The top plate of a gel tank's lid lets the user watch the run and guides the lid onto its contacts. Datum: the tank's centre. It lands on end walls from y = 80 to 85 mm and on side walls from x = 87.3 to 90.3 mm, which have a 60.6 mm wide gap at mid-length. At y = ±91 mm it must pass a 6 mm guide post at x = 0 and a 10.5 mm screw head at x = 56, and hold a contact collar with an 11 mm spigot at x = 76. An apron of 3 mm sheet is cemented round its edge, 200 x 210 mm outside. A hand may press with 30 N at x = 76. Warm buffer condenses underneath and shouldn't creep out to the apron.

With the apron's 3 mm taken off all round, the plate is 194 x 204 mm. I use clear 3 mm acrylic. Where the side wall has its gap, a 20 mm strip spanning 60.6 mm, as a rough estimate, sees 30 x 60.6 / 4 = 455 N mm, or 15 MPa, against a strength of about 70.

The post gets a 7 mm hole, a loose guide that finds the way before the contacts meet. The screw head gets 12 mm, and the collar 11.1 mm, for a film of cement. All the screw and collar holes are on one side, so a lid turned round can't go down.

A groove 2 mm wide and 1 mm deep runs round the underside and stops condensate on its way to the apron. I rout groove and holes from that side in one setting.

The model, in build123d:

```python
"""Lid top."""

from build123d import *

SHEET = 3
GEL_W = 170
PLAY, CEMENT = 0.3, 0.1             # a side round what is lifted out; in cemented round seats
UP = (Align.CENTER, Align.CENTER, Align.MIN)
CHEEK_T = 2
TRAY_W = GEL_W + 2 * CHEEK_T
BODY_L = 196
END_R = 7
INNER_W = TRAY_W + 2 * PLAY
BODY_W = INNER_W + 2 * SHEET
FITTING_Y = 91
LEG_X = 56
PIN_X = 76
LID_W = 200
LID_L = 210
TOP_W, TOP_L = LID_W - 2 * SHEET, LID_L - 2 * SHEET
POST_HOLE, LEG_HOLE, DRIP_W, DRIP_H = 7, 12, 2, 1
SPIGOT_D = 11

with BuildPart() as top:
    Box(TOP_W, TOP_L, SHEET, align=UP)
    with BuildSketch():         # a groove that keeps condensate from creeping out to the skirts
        RectangleRounded(BODY_W, BODY_L + 2 * DRIP_W, END_R)
        RectangleRounded(BODY_W - 2 * DRIP_W, BODY_L, END_R - DRIP_W, mode=Mode.SUBTRACT)
    extrude(amount=DRIP_H, mode=Mode.SUBTRACT)
    for x, d in (0, POST_HOLE), (LEG_X, LEG_HOLE), (PIN_X, SPIGOT_D + CEMENT):
        with Locations((x, -FITTING_Y), (x, FITTING_Y)):
            Hole(d / 2)

result = top.part
```
